This pinion sits on a servo motor's shaft and drives the first gear stage of a robot's column. Distances run from the motor's flange face.

- Shaft: 22 mm, with a 28 mm collar up to 6 mm and its end at 35 mm. It has an M5 thread in the end and a 6 × 6 × 22 mm key from 10 to 32 mm.
- Mating wheel: module 2, 88 teeth, 20° pressure angle, thinned by 0.12 mm, 110 mm away. Its teeth lie from 22 to 36 mm.
- Play at the pitch line: at most 0.25 mm.
- Peak torque 21 Nm, reversing, at up to 3,400 rpm in grease.
- The pinion turns in a 54 mm bore.
- 400 a year, at low cost.

The centre distance fixes the teeth: 2 × 110 / 2 − 88 = 22. The tip diameter is 48 mm, 3 mm clear of the bore all round.

At 21 Nm the tooth force is 21 / 0.022 = 955 N. Over the wheel's 14 mm face that bends a tooth by about 955 / (14 × 2 × 0.33) = 103 MPa, light for case-hardened 16MnCr5. Hardening is there for wear under constant reversing.

To save cost the flanks are hobbed and not ground afterwards. The teeth are thinned by 0.08 mm, which gives 0.20 mm of play with the wheel and absorbs the movement from hardening. Only the bore is ground.

The teeth run from 20 to 36 mm and cover the wheel's whole face. The 36 mm hub behind them is smaller than the 39 mm root, so the hob runs out freely. The pinion ends 1 mm past the shaft, so an end screw can clamp it against the collar through a washer 30 mm wide and 5 mm thick.

The part in build123d (millimetres):

```python
"""J1 pinion."""

import math
from typing import NamedTuple
from build123d import *

CUT = Mode.SUBTRACT
KEYS = {10: (3, 8, 1.8, 1.4), 14: (5, 16, 3, 2.3), 22: (6, 22, 3.5, 2.8)}  # DIN 6885 by shaft: width, length, depth in shaft and in hub
SLIP = 0.04  # comes off a shaft or pilot that slides into its bore
LEAD_IN = 0.5


def polar(radius, angle, about=(0, 0)):
    return about[0] + radius * math.cos(math.radians(angle)), about[1] + radius * math.sin(math.radians(angle))


def sign(value):
    return 1 if value > 0 else -1


class Round(NamedTuple):
    """A round piece that begins at start. Each step is a diameter and the place where it ends; flare widens the bore's last mouth."""
    start: float
    outside: list
    inside: list = []
    edge: float = LEAD_IN
    flare: float = 0

    @property
    def end(self):
        return self.outside[-1][1]

    @property
    def eased(self):
        """The same piece with SLIP off its outside diameters, to slide into seats of its nominal sizes."""
        return self._replace(outside=[(d - SLIP, z) for d, z in self.outside])

    def contour(self, inner=False):
        """(radius, z) along one side from start to end, with the outside corners chamfered."""
        steps, out = (self.inside or [(0, self.end)], -1) if inner else (self.outside, 1)
        points, z0 = [], self.start
        for k, (d, z1) in enumerate(steps):
            rise = [out * (d - steps[n][0]) / 2 if 0 <= n < len(steps) else d for n in (k - 1, k + 1)]
            first, last = (self.edge if d > 6 and step > 1.5 * self.edge else 0 for step in rise)
            points += [(d / 2 - out * first, z0), (d / 2, z0 + first), (d / 2, z1 - last), (d / 2 - out * last, z1)]
            z0 = z1
        if inner and self.flare:
            points[-2:] = [(d / 2, z0 - 3 * self.flare), (d / 2 + self.flare, z0)]
        return list(dict.fromkeys(points))


class Gear(NamedTuple):
    """A spur gear whose teeth are thinned by backlash."""
    module: float
    teeth: int
    start: float
    end: float
    backlash: float

    @property
    def radius(self):
        return self.module * self.teeth / 2

    @property
    def tip(self):
        return self.module * (self.teeth + 2)


LARGE_SHAFT = 22
LARGE_COLLAR = 6
J1_PINION = Gear(2, 22, 20, 36, 0.08)  # along the motor's shaft
J1_PINION_BLANK = Round(LARGE_COLLAR, [(36, J1_PINION.start), (J1_PINION.tip, J1_PINION.end)], [(LARGE_SHAFT, J1_PINION.end)])


def polygon(points, radius=0):
    with BuildSketch() as shape:
        area = sum(a[0] * b[1] - b[0] * a[1] for a, b in zip(points, [*points[1:], points[0]]))
        Polygon(*points[::sign(area)], align=None)
        if radius:
            fillet(shape.vertices(), radius)
    return shape.sketch


def oblong(x0, x1, y0, y1, radius=0):
    return polygon([(x0, y0), (x1, y0), (x1, y1), (x0, y1)], radius)


def prism(sketch, start, end, on=Plane.XY, mode=Mode.ADD, taper=0):
    way = on.z_dir * sign(end - start)
    faces = [face if face.normal_at().dot(way) > 0 else -face for face in (on.offset(start) * sketch).faces()]
    extrude(faces, abs(end - start), taper=taper, mode=mode)


def turned(section, on=Plane.XY, mode=Mode.ADD):
    """Revolves a half section, drawn in radius and z: a Round, a list of corners or a sketch."""
    if isinstance(section, Round):
        section = section.contour() + section.contour(inner=True)[::-1]
    if isinstance(section, list):
        section = polygon(section)
    revolve((Plane(on.origin, on.x_dir, -on.y_dir) * section).faces(), Axis(on.origin, on.z_dir), mode=mode)


def involute(module, teeth, backlash):
    """Three points (radius, angle from the middle of the gap) on a 20 degree flank, and the root radius."""
    pitch, pressure = module * teeth / 2, math.radians(20)
    base, root, tip = pitch * math.cos(pressure), pitch - 1.25 * module, pitch + 1.1 * module
    flank = []
    for r in (max(base, root), pitch, tip):
        roll = math.acos(base / r)
        half_gap = (math.pi * module / 2 + backlash) / (2 * pitch) + math.tan(roll) - roll - math.tan(pressure) + pressure
        flank.append((r, math.degrees(half_gap)))
    return flank, root


def tooth_gap(module, teeth, backlash):
    flank, root = involute(module, teeth, backlash)
    left, right = ([polar(r, side * angle) for r, angle in flank] for side in (1, -1))
    floor = [polar(root, side * flank[0][1]) for side in (1, -1)] if root < flank[0][0] else []
    with BuildSketch() as gap:
        with BuildLine():
            ThreePointArc(*left)
            ThreePointArc(*right)
            Polyline(left[0], *floor, right[0])
            Polyline(left[2], (left[2][0] + module, left[2][1]), (right[2][0] + module, right[2][1]), right[2])
        make_face()
    return gap.sketch


def toothed(gear):
    """Cuts spur teeth; one tooth points along +x."""
    with BuildSketch() as gaps:
        gap = tooth_gap(gear.module, gear.teeth, gear.backlash)
        with PolarLocations(0, gear.teeth, 180 / gear.teeth):
            add(gap)
    prism(gaps.sketch, gear.start, gear.end, mode=CUT)


def hub_keyway(shaft, start, end):
    wide, _, _, deep = KEYS[shaft]
    prism(oblong(0, shaft / 2 + deep, -wide / 2, wide / 2), start, end, mode=CUT)


with BuildPart() as pinion:
    turned(J1_PINION_BLANK)
    toothed(J1_PINION)
    hub_keyway(LARGE_SHAFT, J1_PINION_BLANK.start, J1_PINION_BLANK.end)

result = pinion.part
```
